A litter robot's two aluminium fingers are too slippery for wet bottles, and each needs a gripping face, 40 a year. The flat of a finger is 28 mm wide and 47 mm long up to its tip, where the corners are rounded to 10 mm; the fingers close parallel with at least 45 N and must hold up to 4.2 kg between them. With the fingers fully open the gripping faces should be 85 mm apart, and the bare flats stand 89 mm apart, outdoors in sun, rain and dirt.

Holding 4.2 kg takes 41 N of friction, about 21 N at each finger. With 45 N of pressure that asks for a friction of 0.46, which dry rubber can give and bare metal can't; wet, it has to be tested. I choose EPDM because it stands sun and rain.

The opening leaves 2 mm for each face, so the pad is cut from 2 mm sheet. It is 44 × 26 mm, which covers nearly the whole flat and ends level with the tip, where thin litter is picked up. A margin of 1 mm on each side keeps its edge from overhanging and peeling. All four corners are rounded to 10 mm, like the finger's tip, so it fits either way round.

A laser cuts the outline from sheet without a tool. The pad is glued on, and a worn one can be peeled off and replaced.

CAD program (build123d, mm):

```python
"""Finger pad."""

import functools
from build123d import *

FINGER_BLADE = (28, 8, 10)  # of the finger: width of its flat; a length that the pad doesn't use; radius of its tip's corners
PAD = (2, 44, 26)  # thickness, length, width


def outline(points):
    """A face through corners (x, y), or (x, y, radius) where the corner is rounded."""
    with BuildSketch(mode=Mode.PRIVATE) as sketch:
        turn = sum(a[0] * b[1] - b[0] * a[1] for a, b in zip(points, [*points[1:], points[0]]))
        Polygon(*[p[:2] for p in points[::1 if turn > 0 else -1]], align=None)
        for x, y, radius in (p for p in points if len(p) > 2):
            fillet(sketch.vertices().sort_by_distance((x, y, 0))[0], radius)
    return sketch.sketch.face()


def oblong(width, depth, radius, centre=(0, 0)):
    """The corners of a rectangle with rounded corners."""
    return [(centre[0] + i * width / 2, centre[1] + j * depth / 2, *([radius] if radius else [])) for i, j in ((-1, -1), (1, -1), (1, 1), (-1, 1))]


def slab(points, start, end, plane=Plane.XY, mode=Mode.ADD):
    """Feature: an outline, extruded between two heights above a plane."""
    extrude(plane.offset(start) * outline(points), end - start, dir=plane.z_dir, mode=mode)


@functools.cache
def make_finger_pad():
    with BuildPart() as pad:
        slab(oblong(PAD[2], PAD[1], FINGER_BLADE[2]), 0, PAD[0])
    return pad.part


result = make_finger_pad()
```
